This part closes the front of a submerged motor tube, carries the shaft's front bearing and lets three leads out. Datum: the tube's front end face; depths run into the tube.

- Tube: 64 mm outside; bore 57 to depth 7, then a ramp to 56 at 8.5. Six countersunk M3 holes at depth 4.5, 60° apart, the first 30° from the middle lead.
- Bearing 608 (22 mm outside, 7 wide), front face at depth 7. It must slide, pressed by a wave washer that needs 1.5 mm ahead of it. The shaft ends at 6.5.
- Leads at radius 19, at -60°, 0° and 60°, in M12 x 1.5 glands with 17.5 mm flanges and 12 x 1.5 O-rings. Their 5.5 mm sockets begin at depth 10.9; a circuit board lies at 18.9, and soldered wire ends at radius 24 stand 0.7 mm out of it towards the cap.
- A closable leak-test opening.
- Removal without prying on the tube.
- Sea water, 3 bar outside.
- 500 a year.

Sea water and a sliding bearing call for a corrosion-resistant piece with true bores, so I turn it from 6061-T6 bar and anodise it. Spigot and bearing seat come from one chucking.

- The 64 mm rim bears on the tube's end, where 3 bar presses it with 0.3 × 2,463 mm² = 740 N. The screws don't carry that.
- The spigot is 17 mm long, 1.9 short of the board and 1.2 short of its wire ends. Its 55.95 mm land has two grooves for 2 mm cord, inboard of the screws. Under the screws it steps up to 56.9 to fill the wider mouth.
- The bearing seat is 22.02 mm, so the outer ring slides. Its floor lies 1.5 mm ahead of the bearing.
- Behind the gland threads the holes stay 10.5 mm wide, which leaves 2.5 mm around each socket.
- An M5 port with a sunk O-ring seat serves the leak test.
- A blind M6 hole in the middle takes a screw to draw the cap. About 1.6 mm of metal remains behind its drill point.

CAD program (OpenSCAD, mm):

```openscad
// Nose cap. Z runs into the tube from the cap's outer face; the tube's end face lies at z = 8.

$fn = 96;
BODY_FN = 144;
EPS = 0.01;

EDGE = 0.3;  // broken edge
LEAD_IN = 0.5;
SLIP = 0.05;  // play of a spigot, on its diameter
PITCH = [[3, 0.5], [4, 0.7], [5, 0.8], [6, 1], [8, 1.25], [12, 1.5]];
TUBE_D = 64;
TUBE_AT = 8;
NOSE_BORE = 56;
RAMP = 0.5;
MOUTH_L = 7;  // the screws stand in a wider mouth, so the O-rings pass their holes unsqueezed
NOSE_MOUTH = NOSE_BORE + 2 * RAMP;
CAP_SCREWS = 6;
CAP_SCREW_D = 3;
CAP_SCREW_INSET = 4.5;
CAP_SCREW_CLOCK = 30;  // from the middle lead
// where thread and hole end
CAP_TAP_R = 23;
CAP_DRILL_R = 22;
SPIGOT_L = 17;
GROOVE_W = 2.7;
GROOVE_DEPTH = 1.55;
GROOVES = [9, 13];  // from the cap's shoulder, inboard of the screws
NOSE_L = TUBE_AT + SPIGOT_L;
NOSE_ROUND = 1.5;
LEAD_R = 19;
LEAD_STEP = 360 / CAP_SCREWS;
LEAD_ANGLES = [-LEAD_STEP, 0, LEAD_STEP];
// EN 62444 M12 x 1.5
GLAND_D = 12;
GLAND_TAP = 11;
GLAND_SEAT_D = 15.8;
GLAND_SEAT_DEPTH = 1.15;
// a screw in this blind hole draws the cap
PULLER_D = 6;
PULLER_TAP = 9;
PULLER_DRILL = 11;
PORT_R = 17;
PORT_D = 5;
PORT_TAP = 10;
PORT_SEAT_D = 8;
PORT_SEAT_DEPTH = 0.95;
// its screw lies under the face
PORT_SINK_D = 10.5;
PORT_AT = 3;
NOSE_BEARING = [8, 22, 7, 12.5];  // 608
NOSE_BEARING_AT = 15;
NOSE_SEAT = NOSE_BEARING[1] + 0.02;  // G7: the ring slides, and follows the wave washer
WAVE_ROOM = 1.5;

// The half section of a turned piece, from [diameter, z] corners.
module half_section(points) {
    polygon([for (p = points) [p[0] / 2, p[1]]]);
}

// Puts its children at each cap screw, facing outward.
module at_cap_screws(radius, z, first = CAP_SCREW_CLOCK) {
    for (k = [0 : CAP_SCREWS - 1])
        rotate([0, 0, first + 360 / CAP_SCREWS * k])
            translate([radius, 0, z])
                rotate([0, 90, 0])
                    children();
}

function polar(radius, angle) = [radius * cos(angle), radius * sin(angle), 0];

// A blind tapped hole that runs down from z = 0, with the drill's point.
module tapped_hole(d, thread, drilled) {
    core = d - lookup(d, PITCH);
    rotate_extrude()
        half_section([
            [0, 1], [d, 1], [d, -thread], [core, -thread],
            [core, -drilled], [0, -drilled - core / 2 * tan(20)]
        ]);
}

// A hole of diameter d that opens the outer face.
module face_hole(d, depth) {
    translate([0, 0, -EPS])
        cylinder(d = d, h = depth + EPS);
}

// Corners of a cap from its rim to the end of its spigot: the step for the screws, then the land that seals and centres.
function spigot_line(bore, shoulder, grooves = GROOVES) =
    let (
        step = bore + 2 * (RAMP - SLIP),
        land = bore - SLIP,
        floor_d = bore - 2 * GROOVE_DEPTH,
        line = [
            [TUBE_D, -EDGE], [TUBE_D - 2 * EDGE, 0], [step, 0],
            [step, MOUTH_L - EDGE], [land, MOUTH_L + EDGE],
            for (g = grooves) each [
                [land, g], [floor_d, g], [floor_d, g + GROOVE_W], [land, g + GROOVE_W]
            ],
            [land, SPIGOT_L - LEAD_IN], [land - 2 * LEAD_IN, SPIGOT_L]
        ]
    )
    [for (p = line) [p[0], shoulder + p[1]]];

NOSE_FLOOR = NOSE_BEARING_AT - WAVE_ROOM;
NOSE_TAP = NOSE_MOUTH / 2 - CAP_TAP_R;
NOSE_DRILL = NOSE_MOUTH / 2 - CAP_DRILL_R;

nose_round = [
    for (a = [0 : 11.25 : 90])
        [TUBE_D - 2 * NOSE_ROUND * (1 - sin(a)), NOSE_ROUND * (1 - cos(a))]
];
line = [
    [0, 0], each nose_round, each spigot_line(NOSE_BORE, TUBE_AT),
    [NOSE_SEAT + 2 * LEAD_IN, NOSE_L], [NOSE_SEAT, NOSE_L - LEAD_IN],
    [NOSE_SEAT, NOSE_FLOOR], [0, NOSE_FLOOR]
];

difference() {
    rotate_extrude($fn = BODY_FN)
        half_section(line);

    at_cap_screws(NOSE_MOUTH / 2, TUBE_AT + CAP_SCREW_INSET)
        tapped_hole(CAP_SCREW_D, NOSE_TAP, NOSE_DRILL);

    rotate([180, 0, 0])
        tapped_hole(PULLER_D, PULLER_TAP, PULLER_DRILL);

    // the glands' threads and O-ring seats; behind them the leads have 2.5 of room all round
    for (a = LEAD_ANGLES)
        translate(polar(LEAD_R, a)) {
            face_hole(GLAND_D - lookup(GLAND_D, PITCH), NOSE_L + 1);
            face_hole(GLAND_D, GLAND_TAP);
            face_hole(GLAND_SEAT_D, GLAND_SEAT_DEPTH);
        }

    // leak-test port with its O-ring seat
    translate([-PORT_R, 0, 0]) {
        face_hole(PORT_D - lookup(PORT_D, PITCH), NOSE_L + 1);
        face_hole(PORT_D, PORT_AT + PORT_TAP);
        face_hole(PORT_SEAT_D, PORT_AT + PORT_SEAT_DEPTH);
        face_hole(PORT_SINK_D, PORT_AT);
    }
}
```
